- Job: hold a wave spring against the outer ring of a floating rotor bearing.
- Datum: headplate face, z = 0, outward positive, centred on the shaft.
- Bearing: 72 mm outside, its outer face at z = −0.5 mm.
- Spring: 62 to 71.6 mm diameter, pressing with 180 N when 3 mm high.
- Headplate: four M6 threads on a 62 mm square; standard cap screws with heads 6 mm high.
- A gear hub of up to 54.8 mm diameter turns through the middle.
- The gear's teeth, 106 mm across, turn from z = 12 mm outward. Keep 2 mm clear of them.
- Oil mist under vacuum.
- 1,600 a year.

The gear leaves little height. A 6 mm screw head must end by z = 10 to stay 2 mm off the teeth, so it has to sit at z = 4. The spring needs its backing at z = 2.5, which is 3 mm out from the bearing.

I make the cap a 6 mm plate, 78 mm square. A recess 72 mm across and 2.5 mm deep takes the spring and leaves 3.5 mm of steel behind it, ample for 180 N. The screw seats are sunk 2 mm with an 11 mm cutter, so the heads stand where they must. On a flat 6 mm top they would reach z = 12 and meet the gear.

The central hole is 62 mm. It backs the spring over its full width and clears the largest hub by 3.6 mm all round.

It is milled from C45 plate, with the seat and the recess cut in one set-up so that the spring's height comes out right, and then blackened.

The part in FreeCAD (millimetres):

```python
"""Spring cap. Seats the wave spring on a gear-end bearing. It holds the rotor at the drive end of its play, where the small gap is set."""

import FreeCAD as App
import Part
from FreeCAD import Vector

M6_CLEAR = 6.6
STATOR_END_AT = 150
HEAD_T = 38
JOINT_AT = STATOR_END_AT + HEAD_T
BEARING_AT = 168.5
BEARING_OD = 72
BEARING_W = 19
ABUTMENT_D = 62
SPRING_H = 3
HUB_AT = BEARING_AT + BEARING_W
CLAMP_SIDE, CLAMP_SCREWS, CLAMP_T = 78, 62, 4
SPRING_CAP_T, SPRING_CAP_SINK, SPRING_RECESS = 6, 11, HUB_AT + SPRING_H - JOINT_AT


def square_of(pitch, z=0):
    return [Vector(x * pitch / 2, y * pitch / 2, z) for x in (-1, 1) for y in (-1, 1)]


def drilled(shape, places, d, depth):
    for p in places:
        shape = shape.cut(Part.makeCylinder(d / 2, depth, p - Vector(0, 0, depth)))
    return shape


def bearing_plate(bore, thickness):
    plate = Part.makeBox(CLAMP_SIDE, CLAMP_SIDE, thickness, Vector(-CLAMP_SIDE / 2, -CLAMP_SIDE / 2, 0))
    corners = [e for e in plate.Edges if e.BoundBox.ZLength > thickness / 2]
    plate = plate.makeFillet((CLAMP_SIDE - CLAMP_SCREWS) / 2, corners)
    plate = drilled(plate, [Vector(0, 0, thickness)], bore, thickness)
    return drilled(plate, square_of(CLAMP_SCREWS, thickness), M6_CLEAR, thickness)


cap = bearing_plate(ABUTMENT_D, SPRING_CAP_T)
cap = drilled(cap, [Vector(0, 0, SPRING_RECESS)], BEARING_OD, SPRING_RECESS)
cap = drilled(cap, square_of(CLAMP_SCREWS, SPRING_CAP_T), SPRING_CAP_SINK, SPRING_CAP_T - CLAMP_T)

result = cap
Part.show(result)
```
